- Sheets of this kind, stacked 76 mm long, form the iron core of a six-pole servo motor's rotor.
- Shaft: knurled seat, 20.04 mm across; the core is pressed on.
- Outside: three rings of six magnets are glued on. Their inner faces have a radius of 17.25 mm, and each covers 51°.
- Each ring is turned 6.7° against the next.
- Peak torque 11 Nm through the glue; 7,000 rpm.
- The stator of the same motor is stamped from 0.5 mm M400-50A strip.
- 5,000 rotors a year.

Because the magnet rings are turned against each other, flats for the magnets would mean three groups of sheets, each stacked at its own angle. A round rim of 34.5 mm lets every ring sit at its own angle on one sheet. The glue then carries the torque alone: 11 / 0.01725 = 640 N over 18 magnets of about 384 mm², which is 0.09 MPa.

The bore is 20 mm, 0.04 mm under the shaft's seat, for the press fit. Six 2.5 mm holes on a 27 mm circle serve for stacking, and leave at least 2.25 mm of metal on both sides.

The flux in the rotor is nearly steady, so its loss doesn't decide the grade. I take the stator's strip, so that only one is bought. That makes 152 sheets a core and 760,000 a year, a clear case for stamping. A compound die cuts bore, holes and rim in one stroke and keeps them concentric. A phosphate film insulates the sheets.

CAD program (OpenSCAD, mm):

```openscad
// Rotor lamination.

$fn = 96;

SHEET_T = 0.5;
STATOR_BORE = 42;
POLES = 6;
MAGNET_T = 3;
MAGNETIC_GAP = 0.75;
MAGNET_D = STATOR_BORE - 2 * MAGNETIC_GAP;
CORE_D = MAGNET_D - 2 * MAGNET_T;
CORE_BORE = 20;
CORE_HOLE = 2.5;
CORE_HOLE_CIRCLE = 27;

module lamination() {
    linear_extrude(SHEET_T)
        difference() {
            circle(d = CORE_D);
            circle(d = CORE_BORE);
            for (i = [0 : POLES - 1])
                rotate(i * 360 / POLES)
                    translate([CORE_HOLE_CIRCLE / 2, 0])
                        circle(d = CORE_HOLE);
        }
}

lamination();
```
